This part ends the crane rail at which air and current arrive.

- Datum: the rail's middle at its underside, x across, z up. The rail is 80 mm wide.
- It is held by M10 bolts at (0, 160) and (±26.5, 4), through sleeves with bare metal ends.
- A 40 mm rubber buffer with an M8 stud sits at (0, 53) inside the rail, and pushes outward with up to 5 kN.
- Beside the rail it carries a circuit breaker: body 80 × 130 mm, 85 mm deep, 0.5 kg, with two M4 screws 146 mm apart in ears that make it 160 mm tall. The breaker lies back along the rail.
- It also carries an M20 bulkhead union for the air hose, with a 24 mm nut.
- The rail is earthed here, by a ring terminal on an M4 screw of its own.
- Indoors; 80 a year.

One flat plate can do all of this: it closes the rail and reaches out sideways as a mounting panel. It is 250 × 182 mm, laser-cut from 8 mm S355.

The buffer sets the thickness. Counting only the strip as wide as the rail, 5 kN between the bolts gives 168 N m and 222 MPa at the buffer's hole, against 355. The same 8 mm gives the M4 screws a thread two diameters deep, so breaker and earth need no nuts.

The breaker's screws are at x = 170, z = 9 and 155, which leaves 90 mm between its body and the rail. The earth screw stands in that gap at (85, 60), close to the breaker's wires. The union's 20.5 mm hole is above it at (98, 152), clear of both.

The plate is zinc-plated, because paint would insulate the earth's path through the sleeves' bare ends.

The model, in build123d:

```python
"""Feed cap. Holds the air inlet, the motor's circuit breaker and the runway's earth screw.

It is drawn flat: x is across the rail, y is the height, and the face at z = 8 lies against the rail and carries the breaker.
"""

import math
from typing import NamedTuple
from build123d import *

DOWN = (0, 0, -1)
PITCH = {4: 0.7, 5: 0.8, 6: 1.0, 8: 1.25, 10: 1.5, 12: 1.75, 16: 2.0}


class Hole(NamedTuple):
    """A drilled hole. With tap, d is the thread's diameter and tap its depth."""

    at: tuple
    along: tuple
    d: float
    depth: float
    tap: float = 0
    pitch: float = 0
    through: bool = False
    reamed: bool = False

    @property
    def core(self):
        return round((self.d - self.pitch) * 20) / 20


def tapped(at, along, d, tap, pitch=None, through=False):
    pitch = pitch or PITCH[d]
    return Hole(at, along, d, tap if through else tap + 3 * pitch, tap, pitch, through)


def polar(radius, angle):
    return radius * math.cos(math.radians(angle)), radius * math.sin(math.radians(angle))


RAIL_H, RAIL_W = 150, 80
RAIL_T, RAIL_BEND = 4, 4  # wall and inner radius
RAIL_SLOT = 17
RAIL_TREAD = 18  # the wheels run at this height
RAIL_EAVES = 106
SLEEVE_W = 20
SLEEVE_BORE = 11
SLEEVES = [(0, RAIL_H + SLEEVE_W / 2)] + [(side * (RAIL_SLOT / 2 + RAIL_T + RAIL_BEND + SLEEVE_W / 2), RAIL_TREAD - RAIL_T - SLEEVE_W / 2) for side in (1, -1)]
CAP_T, CAP_EAR = 8, 13
WHEEL_D = 70
AXLE_Z = RAIL_TREAD + WHEEL_D / 2
SPIRAL_AT, SPIRAL_R = (150, 78), 90  # middle and radius of a circle on which the crane's other caps hold hose and cable too
SPIRAL_ANGLE = {"hose": 125, "cable": 55}  # their places on that circle; the union takes the hose's
SPIRAL_START = {k: Vector(SPIRAL_AT) + Vector(polar(SPIRAL_R, a)) for k, a in SPIRAL_ANGLE.items()}
UNION_HOLE = 20.5
BREAKER = (80, 130, 85)
BREAKER_AT = (170, 82)
BREAKER_SCREWS = 146
RAIL_EARTH_AT = (85, 60)
FEED_HOLES = [tapped((BREAKER_AT[0], BREAKER_AT[1] + y * BREAKER_SCREWS / 2, CAP_T), DOWN, 4, CAP_T, through=True) for y in (1, -1)]
FEED_HOLES += [tapped((*RAIL_EARTH_AT, CAP_T), DOWN, 4, CAP_T, through=True)]


def drill(holes):
    """Cuts the holes into the part that is being built."""
    for hole in holes:
        r = hole.core / 2
        thread = [(hole.d / 2, 0), (hole.d / 2, hole.tap)] if hole.tap else [(r, 0)]
        core = [(r, hole.tap)] * (0 < hole.tap < hole.depth) + [(r, hole.depth)] * (hole.tap < hole.depth)
        point = 0 if hole.through else r * math.tan(math.radians(31))
        revolve(Plane(hole.at, z_dir=hole.along) * section([(0, 0), *thread, *core, (0, hole.depth + point)]), Axis(hole.at, hole.along), mode=Mode.SUBTRACT)


def section(points):
    """Half the section of a round piece, from (radius, z)."""
    return Face(Wire.make_polygon([(r, 0, z) for r, z in points]))


def discs(points, d, mode=Mode.SUBTRACT):
    with Locations(*points):
        Circle(d / 2, mode=mode)


CAP_LOW, CAP_TOP = SLEEVES[1][1] - CAP_EAR, SLEEVES[0][1] + CAP_EAR
CAP_SIDE = [(RAIL_W / 2, CAP_LOW), (RAIL_W / 2, RAIL_EAVES + 10), (CAP_EAR + 4, CAP_TOP)]


def cap(right, openings=(), holes=()):
    with BuildPart() as plate:
        with BuildSketch() as outline:
            Polygon(*right, *[(-x, y) for x, y in CAP_SIDE[::-1]], align=None)
            fillet(outline.vertices(), 8)
            discs(SLEEVES, SLEEVE_BORE)
            for at, d in (((0, AXLE_Z), 9), *openings):
                discs([at], d)
        extrude(amount=CAP_T)
        drill(holes)
    return plate.part


tip = BREAKER_AT[0] + BREAKER[0] / 2

result = cap([(tip, CAP_LOW), (tip, CAP_TOP)], [(SPIRAL_START["hose"], UNION_HOLE)], FEED_HOLES)
```
